Four arm sockets of a quadcopter stand under this plate, and at full thrust each pushes it toward the middle with 910 N in its plane. From the rotors' centre (x left, y aft), the sockets lie on the 45 degree lines, each with a round pilot of 8 mm at radius 65 and M3 threads 16 mm either side of its line at radii 65 and 108. From radius 70 to 126 each socket is open, 26 mm wide about its line, which leaves room for the screw heads of the two front posts. Above, the plate carries a power board on M3 screws at x = ±35, y = -68, 0 and 98, and six M3 posts under the batteries at x = ±56, y = -70, 0 and 100, which bring 98 N each in a hard landing; the yearly need is 20.

The four thrusts meet in the centre and cancel, so this is a flat plate in compression. I rout it from 2 mm epoxy glass laminate and leave its middle without a window.

Four lobes reach out over the sockets. The pilots fit 8.1 mm holes and take the thrust, while the 3.4 mm screw holes only hold the plate down. Across the waist, 126 mm wide less its holes, the section is about 221 mm². Two arms bring 2 · 910 · cos 45° = 1,290 N there: 6 MPa. That is little for the laminate to bear, but so thin a plate buckles first. Opposite sockets hold it flat up to radius 60 and leave 120 mm free between them; in phenolic laminate, with E = 7 GPa, a strip of that length would buckle at 4π² · 7,000 · 2² / (12 · 120²) = 6.4 MPa, which leaves next to no margin at full thrust. Hence the epoxy glass: its 18 GPa raise the limit to 16 MPa, for about 25 g more. A window of 52 x 36 mm behind the middle saves mass where the thrust doesn't pass.

The board's holes are 4.3 mm, for nuts pressed in from below, so the board can be screwed on from above when the underside is shut in. The posts stand on the plate and are screwed from beneath before it goes in.

CAD program (FreeCAD, mm):

```python
"""Deck. The upper chord of the arms' roots: their thrust meets in its middle, which has no window for that reason."""

import math

import FreeCAD as App
import Part
from FreeCAD import Vector

SIDES = (1, -1)
CLEAR = {3: 3.4, 4: 4.5}  # ISO 273, medium
BROACH_HOLE = 4.3
ROTORS = {"front right": (225, 1, 7), "rear right": (135, -1, 94), "rear left": (45, 1, 7), "front left": (315, -1, 94)}  # bearing, hand, blade angle
SOCKET_RING = (60, 70)
SOCKET_LUG = (104, 112)
SOCKET_PILOT = (8, 1.8)
SOCKET_SCREW = 16
SOCKET_R = sum(SOCKET_RING) / 2
SOCKET_SCREWS = [(r, side * SOCKET_SCREW) for r in (SOCKET_R, sum(SOCKET_LUG) / 2) for side in SIDES]
PLATE = 2  # epoxy glass laminate: phenolic would be close to buckling
SLOT_PLAY = 0.1
BOARD_HOLES = [Vector(x * 35, y, 0) for x in SIDES for y in (-68, 0, 98)]
POSTS = [Vector(x * 56, y, 0) for x in SIDES for y in (-70, 0, 100)]
ARMS = [App.Rotation(Vector(0, 0, 1), bearing) for bearing, _, _ in ROTORS.values()]
SOCKET_HOLES = [arm.multVec(Vector(x, y, 0)) for arm in ARMS for x, y in SOCKET_SCREWS]
SOCKET_PILOTS = [arm.multVec(Vector(SOCKET_R, 0, 0)) for arm in ARMS]


def both_sides(half):
    """A closed outline from its +x half."""
    return [*half, *[(-x, *rest) for x, *rest in reversed(half)]]


def rounded(corners):
    """The face within corners (x, y, radius)."""
    points = [Vector(x, y, 0) for x, y, _ in corners]
    arcs = []
    for i, (_, _, radius) in enumerate(corners):
        corner = points[i]
        before = (points[i - 1] - corner).normalize()
        after = (points[(i + 1) % len(points)] - corner).normalize()
        half_angle = before.getAngle(after) / 2
        setback = radius / math.tan(half_angle)
        middle = (before + after).normalize() * (radius / math.sin(half_angle) - radius)
        arcs.append((corner + before * setback, corner + middle, corner + after * setback))
    edges = []
    for i, arc in enumerate(arcs):
        edges.append(Part.makeLine(arcs[i - 1][2], arc[0]))
        edges.append(Part.Arc(*arc).toShape())
    return Part.Face(Part.Wire(edges))


def holes(positions, diameter):
    return [Part.makeCylinder(diameter / 2, PLATE, position) for position in positions]


deck = rounded(both_sides([(44, -76, 10), (66, -96, 4), (96, -66, 4), (63, -31, 20), (63, 31, 20), (96, 66, 4), (58, 107, 6)]))
window = rounded([(-26, 60, 12), (26, 60, 12), (26, 96, 12), (-26, 96, 12)])

result = deck.extrude(Vector(0, 0, PLATE)).cut([
    window.extrude(Vector(0, 0, PLATE)),
    *holes(SOCKET_HOLES + POSTS, CLEAR[3]),
    *holes(SOCKET_PILOTS, SOCKET_PILOT[0] + SLOT_PLAY),
    *holes(BOARD_HOLES, BROACH_HOLE),
])
Part.show(result)
```
